Fairing over a pipe support on a robot's left flank. Datum: middle of the support block's outer face; x outward, y rearward, z up, mm.

- Block: 152 long, 35 high, 20 deep, behind the datum. M4 threads in its underside at x −11, y 12 and 30.
- Two 25 mm pipes enter along x at y ±55.5, each through a rubber ring, 36 across and 4 thick, on the block's face.
- A bar, 50 wide and 8 thick, carries the block from below. It is centred at y −27.5 and ends at x −2. The fairing is screwed to the block before the pipes enter, and both are then lowered on to the bar.
- The body's flank lies at x −50 at the datum and comes nearer towards the rear, at 7.3° in plan. At y 80 it turns, over a radius of 300, and runs on along y at x −40. The fairing should seem to grow out of it without touching.
- Knocks, soot, white paint.
- Five a year.

A rounded hood with a slanted, flared mouth, five times a year: that is a print in PA12, which survives knocks and takes paint.

The shape is a slot with round ends, 178 × 65 mm, with walls of 3.5. Its face stands 5 mm outside the block, so the 4 mm rings lie just inside their 36.6 mm holes, whose mouths are flared.

The mouth is cut along the flank at 7.3°, 0.6 mm off it, which covers the scatter of the print. The cut runs on straight where the flank turns, so the gap opens to 2.5 mm at the rear tip. A 7 mm fillet flares the edge towards the body, so the two seem to be one, except at the rear tip, where the wider gap shows. From y 62 to the tip the mouth must follow the flank's curve instead, still 0.6 mm off it.

Underneath, a 52 mm gap lets the fairing drop over the bar. Beside it a solid pad bears against the block's underside. Two M4 screws go up through it, with their heads sunk in 8 mm wells and 8 mm of plastic under each. They bear straight on PA12, which creeps, so they need retightening.

The part in FreeCAD (millimetres):

```python
"""Left pod."""

import FreeCAD as App
import Part
from FreeCAD import Vector

SIDES = (-1, 1)
SILL_X, SILL_NOSE = 150, (99, 400)
PRINT_PLAY = 0.6
FLARE = 1.5
POD_X, POD_L, POD_H, POD_WALL, POD_EDGE, POD_BLEND = 195, 178, 65, 3.5, 8, 7
RING_D = 36
BAR_Y = 108
BAR_W = 50
BAR_L = 376
MODULE_PITCH = 111
STAGGER = 55
FEED = (20, 152, 35)
FEED_X = 190
FEED_SCREW_X = -11
POD_SCREWS = (12, 30)
X = Vector(1, 0, 0)
Z = Vector(0, 0, 1)
CLEAR = {3: 3.4, 4: 4.5, 5: 5.5, 6: 6.6, 8: 9}


def rod(d, low, high, at, way=Z):
    return Part.makeCylinder(d / 2, high - low, at + way * low, way)


def slab(width, length, low, high, x=0, y=0):
    return Part.makeBox(width, length, high - low, Vector(x - width / 2, y - length / 2, low))


def flare(d, face, at, way):
    """Chamfers the mouth of a hole whose face lies at this height."""
    return Part.makeCone(d / 2, d / 2 + 2 * FLARE, 2 * FLARE, at + way * (face - FLARE), way)


def slot(length, height, x):
    """A bar with round ends, 90 deep, whose front lies at this x."""
    r = height / 2
    c = length / 2 - r
    outline = [
        Part.LineSegment(Vector(x, -c, -r), Vector(x, c, -r)),
        Part.Arc(Vector(x, c, -r), Vector(x, c + r, 0), Vector(x, c, r)),
        Part.LineSegment(Vector(x, c, r), Vector(x, -c, r)),
        Part.Arc(Vector(x, -c, r), Vector(x, -c - r, 0), Vector(x, -c, -r)),
    ]
    wire = Part.Wire([curve.toShape() for curve in outline])
    return Part.Face(wire).extrude(X * -90)


def round_front(part, x, radius):
    """Fillets the edges of the front face at this x."""
    return part.makeFillet(radius, [e for e in part.Edges if e.CenterOfMass.x > x - 0.01])


SOCKET_YS = [end * MODULE_PITCH / 2 for end in SIDES]
POD_GRIP = 8
side = -1

run = Vector(SILL_NOSE[0] - SILL_X, SILL_NOSE[1] * side, 0)
run.normalize()
normal = run.cross(Z) * side
origin = Vector(SILL_X - FEED_X, -side * BAR_Y - STAGGER / 2, 0) + normal * PRINT_PLAY
wall = App.Placement(origin, App.Rotation(run, normal.cross(run), normal, "ZXY"))
face, floor = POD_X - FEED_X, -POD_H / 2

body = round_front(slot(POD_L, POD_H, face), face, POD_EDGE)
plate = slab(4 * POD_L, 2 * POD_H, -80, 0.9).transformed(wall.toMatrix())
body = body.fuse(plate).removeSplitter()

# the inner corner where the pod meets the plate
corner = [
    e for e in body.Edges
    if all(abs((v.Point - origin).dot(normal) - 0.9) < 0.01 for v in e.Vertexes)
    and abs(e.CenterOfMass.y) < POD_L / 2
    and abs(e.CenterOfMass.z) < POD_H / 2 + 1
]
body = body.makeFillet(POD_BLEND, corner)
body = body.common(slot(POD_L + 2 * POD_BLEND - 2, POD_H + 2 * POD_BLEND - 2, face))
body = body.cut(slab(4 * POD_L, 2 * POD_H, -80, 0).transformed(wall.toMatrix()))

hollow = slot(POD_L - 2 * POD_WALL, POD_H - 2 * POD_WALL, face - POD_WALL)
hollow = round_front(hollow, face - POD_WALL, POD_EDGE - POD_WALL)
hollow = hollow.cut(slab(24, POD_SCREWS[1] - POD_SCREWS[0] + 14, floor, -FEED[2] / 2,
                         -8, sum(POD_SCREWS) / 2))  # seat for the block
body = body.cut(hollow)

for y in SOCKET_YS:
    body = body.cut(rod(RING_D + PRINT_PLAY, 0, face, Vector(0, y, 0), X))
    body = body.cut(flare(RING_D + PRINT_PLAY, face, Vector(0, y, 0), X))

body = body.cut(slab(90, BAR_W + 2, -POD_H, -FEED[2] / 2,
                     BAR_L / 2 - FEED_X - 44, -STAGGER / 2))  # drops over the cross bar

for y in POD_SCREWS:
    at = Vector(FEED_SCREW_X, y, 0)
    body = body.cut(rod(CLEAR[4], floor, 0, at))
    body = body.cut(rod(8, floor - 1, -FEED[2] / 2 - POD_GRIP, at))

result = body.removeSplitter()
Part.show(result)
```
